- Base plate of a 14 kg indoor robot on two sprung wheels and five castors. Datum: floor and vertical axis, front −y; places as x/y, mm.
- Castor bearings, 22 × 6, at z 41–47: 0/−116, ±61/−116, ±75/106. Hoods sweep radius 28 below z 24, and 26 from there up to z 34.
- Wheels 100 × 33 at ±132/0. Gear cases, |x| 87–111, dip to z 13 between y −45 and 30.
- Wheel forks: feet 28 long at ±98.75/−72, z 27, two M4 14 apart; 43 N traction each.
- M4 at z 27: bridge ±74.5/0 and ±74.5/42; battery clamp ±50/12 and ±50/58.
- Battery 74 × 140 × 64 enters from below, centre 0/62; cover screws 0/−15, ±24/138.
- Skirt: its ledge, radius 160.5 to 167, with ears in to radius 145.5 at the screws, lies under this part's edge at z 24; screws at radius 150, 62° and 162° each side of front. Deck screws: ±110/68, z 161.
- Cliff sensors: radius 151, at 11°, 50°, 127° each side and 180°; holes 20 apart.
- Worst load: 137 N on the rear castors; a backward push must be caught.
- 20,000 a year.

Five bearing seats, two pillars and a battery pocket in one piece call for moulding, and the wheel loads for glass-filled nylon. The floor is 3 mm thick, from z 24 to 27. A 12 mm upstand round most of its edge and a grid of 7 mm keels underneath stiffen it.

Each castor turns in a well of radius 29.5, which clears the hood by 3.5 mm. The well's roof carries the bearing seat, 0.1 mm under size so that it grips the ring.

Ribs 28.1 mm apart hold each fork's 28 mm foot. They aim the axle and take the traction, which the screws' clearance holes could not do without slip.

The battery pocket has 0.8 mm of play all round and is interrupted where the clamp stands. The roots of the cover-screw bosses at ±24/138 are trimmed flush with its wall; whole, they would stand 0.3 mm into it and leave only 0.5 mm there. The pillars are hollowed from below to avoid thick sections. Four skids behind the rear castors end 7 mm above the floor and catch a backward fall.

CAD program (build123d, mm):

```python
"""Chassis."""

import math
from build123d import *

SKIRT_Z = 21
SHELL_Z = 161
WALL = 3
THIN = 2.5
RIB = 1.8
DRAFT = 1
FINE_DRAFT = 0.6
ROOT, SEAT_ROOT, ROOT_SINK = 1, 0.6, 0.01  # radii at the roots of ribs and bosses, and in corners that another piece lies in; walls meet in half their thickness
SMALL, MEDIUM, LARGE = 2.2, 2.9, 4.2
PILOT = {SMALL: 1.75, MEDIUM: 2.3, LARGE: 3.35}
BOSS = {SMALL: 5, MEDIUM: 6.2, LARGE: 8.6}
M4_CLEAR = 4.5
PLATE = 2
TRACK = 264
WHEEL_R = 50
TYRE_W = 33
ARM_L = 72
ARM_X = 87
CASE_H = 21
BEARING_6900 = (10, 13.8, 22, 6)
SEAT_PRESS = 0.1
FORK_L = 28
FORK_PITCH = 14
FORK_RIB, FORK_PLAY = (24, 2.4, 3.5), 0.05
FRONT_CASTOR_X = 61
FRONT_CASTOR_Y = -116
REAR_CASTOR_X = 75
REAR_CASTOR_Y = 106
SWIVEL_Z = 41
WELL_R = 29.5
WELL_Z = 37
CHASSIS_R = 165
CHASSIS_Z = SKIRT_Z + WALL
FLOOR_Z = CHASSIS_Z + WALL
KEELS_X, KEELS_Y, KEEL_END_Y, KEEL_H = (-60, -30, 0, 30, 60), (-78, -52, -26), 66, 7
HEELS_X, HEEL = (-28, -17, 17, 28), [(145, CHASSIS_Z), (152, 7, 2), (157.2, 7, 2), (157.5, CHASSIS_Z)]  # skids that catch the robot when it is pushed over backward
CLIFF_R = 151
CLIFF_AZIMUTHS = (-50, -11, 11, 50, 180, 127, -127)
CLIFF_STAND = 6
CLIFF_WINDOW = (11, 14)
BRIDGE_Y = 21
BATTERY_W = 74
BATTERY_L = 140
BATTERY_Y = 62
BATTERY_PLAY = 0.8
HATCH = [(44, -21, 6), (44, 130, 6), (34, 143.5, 4)]  # right-hand corners of the battery cover
CLAMP_W = 66
CLAMP_Y = 35
TOF_PITCH = 20
PILLAR_X = 110
PILLAR_Y = 68
NOSE_Z = (CASE_H + THIN) / 2
DOWN = Rot(180, 0, 0)
SIDES = (1, -1)
FAR = 500


def slope(degrees):
    return math.tan(math.radians(degrees))


def around(azimuth, r, z):
    return Rot(0, 0, azimuth) * Pos(0, -r, z)


def pair(place, pitch):
    return [place * Pos(s * pitch / 2, 0, 0) for s in SIDES]


def four(place, pitch_x, pitch_y):
    return [place * Pos(s * pitch_x / 2, t * pitch_y / 2, 0) for t in SIDES for s in SIDES]


FORKS = [Pos(s * (ARM_X + NOSE_Z), -ARM_L, FLOOR_Z) * Rot(0, 0, 90 - 90 * s) for s in SIDES]
CONE_CASTORS = [Pos(s * FRONT_CASTOR_X, FRONT_CASTOR_Y, 0) for s in SIDES]
DOME_CASTORS = [Pos(0, FRONT_CASTOR_Y, 0), *(Pos(s * REAR_CASTOR_X, REAR_CASTOR_Y, 0) for s in SIDES)]
CASTORS = CONE_CASTORS + DOME_CASTORS
CLIFFS = [around(a, CLIFF_R, FLOOR_Z + CLIFF_STAND) for a in CLIFF_AZIMUTHS]
SKIRT_SCREWS = [around(a, 150, CHASSIS_Z) * DOWN for a in (-62, 62, -162, 162)]
PILLARS = pair(Pos(0, PILLAR_Y, SHELL_Z), 2 * PILLAR_X)
FORK_SCREWS = [Pos(0, s * FORK_PITCH / 2, 0) for s in SIDES]
BRIDGE_FEET = four(Pos(0, BRIDGE_Y, FLOOR_Z), 149, 42)
CLAMP_FEET = four(Pos(0, CLAMP_Y, FLOOR_Z), 100, 46)
HATCH_SCREWS = [p * DOWN for p in (Pos(0, -15, CHASSIS_Z), *pair(Pos(0, 138, CHASSIS_Z), 48))]


def outline(points):
    """A face through (x, y) or (x, y, corner radius)."""
    corners = []
    for a, b, c in zip([points[-1], *points], points, [*points[1:], points[0]]):
        here = Vector(b[:2])
        if len(b) < 3 or b[2] <= 0:
            corners.append([here])
            continue
        u, v = (Vector(a[:2]) - here).normalized(), (Vector(c[:2]) - here).normalized()
        half = math.radians(u.get_angle(v)) / 2
        reach = b[2] / math.tan(half)
        corners.append([here + u * reach, here + (u + v).normalized() * (b[2] / math.sin(half) - b[2]), here + v * reach])
    edges = []
    for this, following in zip(corners, [*corners[1:], corners[0]]):
        edges += [Edge.make_three_point_arc(*this)] if len(this) == 3 else []
        edges += [Edge.make_line(this[-1], following[0])] if (this[-1] - following[0]).length > 1e-6 else []
    return Face(Wire(edges))


def beside(points, by, closed=False):
    """The same line, moved to its left: into an outline that runs anticlockwise."""
    moved = []
    for k, p in enumerate(points):
        before, after = Vector(p[:2]) - Vector(points[k - 1][:2]), Vector(points[(k + 1) % len(points)][:2]) - Vector(p[:2])
        u = (before if closed or k else after).normalized()
        v = (after if closed or k < len(points) - 1 else before).normalized()
        q = Vector(p[:2]) + Vector(-u.Y - v.Y, u.X + v.X) * (by / (1 + u.dot(v)))
        moved.append((q.X, q.Y, p[2] - math.copysign(1, u.cross(v).Z) * by) if len(p) > 2 else (q.X, q.Y))
    return moved


def profile(points):
    return Plane.XZ * outline(points)


def rectangle(w, h, r=0):
    return [(x * w / 2, y * h / 2, r) if r else (x * w / 2, y * h / 2) for x, y in ((-1, -1), (1, -1), (1, 1), (-1, 1))]


def turned(points):
    return Solid.revolve(profile(points), 360, Axis.Z)


def drafted(points, height, angle=DRAFT):
    """A prism on an anticlockwise outline that narrows away from z = 0."""
    top = Pos(0, 0, height) * outline(beside(points, abs(height) * slope(angle), closed=True))
    return Solid.make_loft([outline(points).outer_wire(), top.outer_wire()], ruled=True)


def flank(top, foot, side, radius=ROOT):
    """One side of a wall's section, from its top down into the face that it stands on, with a radius at the root toward that side."""
    (x, z), into = foot, math.copysign(ROOT_SINK, foot[1] - top[1])
    toe = x + side * (radius + 0.05)
    return [top, (x, z + into, radius), (toe, z + into), (toe, z + 30 * into)]


def standing(a, b, z, top, lean, radius=ROOT):
    """The section of a wall from a to b that stands on the face at z; each side leans in by so much."""
    return flank((a + lean, top), (a, z), -1, radius)[::-1] + flank((b - lean, top), (b, z), 1, radius)


def stud(line):
    """Turned from a line that is closed along the axis."""
    return turned([(0, line[0][1]), *line, (0, line[-1][1])])


def rooted_rib(length, height, t=RIB):
    section = outline(standing(-t / 2, t / 2, 0, height, abs(height) * slope(FINE_DRAFT), t / 2))
    return Solid.extrude(Plane.YZ.offset(-length / 2) * section, (length, 0, 0))


def rooted(body):
    """A body that stands on z = 0, with a radius all round its root."""
    foot = body.faces().sort_by(Axis.Z)[0]
    whole = body.fuse(Solid.extrude(Face(foot.outer_wire().offset_2d(ROOT + 0.05)), (0, 0, -0.3)))
    return Pos(0, 0, -ROOT_SINK) * whole.fillet(ROOT, min(whole.faces().filter_by_position(Axis.Z, -0.1, 0.1), key=lambda face: face.area).inner_wires()[0].edges())


def boss(screw, height, root=0):
    top, foot = (BOSS[screw] / 2, 0), (BOSS[screw] / 2 + height * slope(FINE_DRAFT), -height)
    return stud(flank(top, foot, 1, root) if root else [top, foot])


def pilot(screw, depth):
    r = PILOT[screw] / 2
    return turned([(0, 0), (r + 0.3, 0), (r, -0.3), (r - depth * slope(FINE_DRAFT), -depth), (0, -depth)])


def screw_bosses(places, screw, height, depth=None, root=0):
    """Adds cored bosses to the piece being built."""
    with Locations(*places):
        add(boss(screw, height, root))
        add(pilot(screw, depth or height + 1), mode=Mode.SUBTRACT)


def holes(places, d, reach=WALL + 1):
    """Cuts holes that run this far to both sides of each place."""
    with Locations(*places):
        Cylinder(d / 2, 2 * reach, mode=Mode.SUBTRACT)


seat, (_, _, outside, width) = BEARING_6900[2] / 2 - SEAT_PRESS / 2, BEARING_6900
with BuildPart() as chassis:
    revolve(profile([(0, CHASSIS_Z), (CHASSIS_R, CHASSIS_Z), (CHASSIS_R - 0.2, FLOOR_Z + 12), (CHASSIS_R - 2.3, FLOOR_Z + 12), (CHASSIS_R - 2.5, FLOOR_Z, WALL / 2), (0, FLOOR_Z)]), Axis.Z)
    with Locations((0, FRONT_CASTOR_Y, FLOOR_Z)):
        add(drafted([(-FAR, -FAR), (FAR, -FAR), (FAR, 0), (-FAR, 0)], 20, -DRAFT), mode=Mode.SUBTRACT)
    for x in KEELS_X:  # the outer keels run on beside the battery cover
        end = KEEL_END_Y if abs(x) > HATCH[0][0] else KEELS_Y[-1]
        add(Pos(x, (KEELS_Y[0] + end) / 2, CHASSIS_Z) * Rot(0, 0, 90) * rooted_rib(end - KEELS_Y[0], -KEEL_H, THIN))
    with Locations(*[(0, y, CHASSIS_Z) for y in KEELS_Y]):
        add(rooted_rib(KEELS_X[-1] - KEELS_X[0] + 2 * THIN, -KEEL_H, THIN))
    skid = Solid.extrude(Plane.YZ.offset(-THIN) * outline(HEEL), (2 * THIN, 0, 0)) & Pos(0, 0, CHASSIS_Z) * drafted(rectangle(WALL, FAR), -SKIRT_Z, FINE_DRAFT)
    with Locations(*[(x, 0, 0) for x in HEELS_X]):
        add(skid)
    with Locations(*CASTORS):
        housing = [(outside / 2 + THIN, SWIVEL_Z + width + THIN), (outside / 2 + THIN + 0.2, WELL_Z + WALL, WALL / 2)]
        add(stud(housing + flank((WELL_R + 2, WELL_Z + WALL, 3), (WELL_R + THIN, FLOOR_Z), 1, WALL / 2)))
    with Locations(*CASTORS):
        add(turned([(0, SKIRT_Z), (WELL_R, SKIRT_Z), (WELL_R - 0.5, WELL_Z, 1), (seat + 0.5, WELL_Z), (seat, SWIVEL_Z), (seat, SWIVEL_Z + width), (9, SWIVEL_Z + width), (9, 2 * WELL_Z), (0, 2 * WELL_Z)]), mode=Mode.SUBTRACT)
    with BuildSketch(Plane.XY.offset(CHASSIS_Z)):  # openings for the wheels and their gear cases
        with Locations(*[(s * TRACK / 2, 0) for s in SIDES]):
            RectangleRounded(TYRE_W + 7, 2 * WHEEL_R + 2, 5)
        with Locations(*[(s * (ARM_X + 14), -8) for s in SIDES]):
            RectangleRounded(34, 94, 3)
    extrude(amount=WALL, mode=Mode.SUBTRACT)
    opening = rectangle(BATTERY_W + 2 * BATTERY_PLAY, BATTERY_L + 2 * BATTERY_PLAY, 1)
    with Locations((0, BATTERY_Y, FLOOR_Z)):  # the battery comes in from below; its pocket is open where the clamp stands
        pocket = rooted(Solid.extrude_taper(outline(beside(opening, -2.2, closed=True)), (0, 0, 12), DRAFT))
        add(pocket.cut(Pos(0, CLAMP_Y - BATTERY_Y, 0) * drafted(rectangle(FAR, CLAMP_W + 4), 12, -DRAFT)).solids())
    with Locations(*[p * Pos(0, 0, -14) * DOWN for p in HATCH_SCREWS]):
        add(boss(LARGE, 14 - WALL, ROOT))
    with Locations((0, BATTERY_Y, CHASSIS_Z)):  # cut after the bosses, so that it trims their roots flush with its wall
        add(drafted(opening, 12 + WALL, -FINE_DRAFT), mode=Mode.SUBTRACT)
    with Locations(*HATCH_SCREWS):
        add(pilot(LARGE, 12), mode=Mode.SUBTRACT)
    height, r = SHELL_Z - FLOOR_Z, BOSS[LARGE] / 2
    with Locations(*PILLARS):
        add(stud([(r, 0), (r + 0.2, -11, WALL / 2), *flank((8.5, -16), (11, -height), 1, WALL / 2)]))
        add(turned([(0, -13.5), (2.6, -13.5, ROOT), (6, -17.2, ROOT), (8.5, -height - WALL), (0, -height - WALL)]), mode=Mode.SUBTRACT)
        add(pilot(LARGE, 12), mode=Mode.SUBTRACT)
    with Locations(*[p * Pos(0, 0, -12) * DOWN for p in SKIRT_SCREWS]):
        add(boss(LARGE, 12 - WALL, ROOT))
    with Locations(*SKIRT_SCREWS):
        add(pilot(LARGE, 10.8), mode=Mode.SUBTRACT)
    screw_bosses([p for c in CLIFFS for p in pair(c, TOF_PITCH)], SMALL, CLIFF_STAND, root=SEAT_ROOT)
    with Locations(*[c * Pos(0, -2.5, -CLIFF_STAND) for c in CLIFFS]):
        add(drafted(rectangle(*CLIFF_WINDOW, 3), -WALL, 0), mode=Mode.SUBTRACT)
    length, t, height = FORK_RIB  # each fork's cut edges lie between two ribs, which aim the axle and take the traction
    section = [(0, 0), (t, 0), (t - 0.1, height), (1, height), (0.02, PLATE)]
    with Locations(*[f * Rot(0, 0, turn) * Pos(0, FORK_L / 2 + FORK_PLAY, 0) for f in FORKS for turn in (0, 180)]):
        add(Solid.extrude(Plane.YZ.offset(-length) * outline(section), (2 * length, 0, 0)) & drafted(rectangle(length, FAR), height))
    holes(BRIDGE_FEET + CLAMP_FEET + [f * p for f in FORKS for p in FORK_SCREWS], M4_CLEAR)

result = chassis.part
```
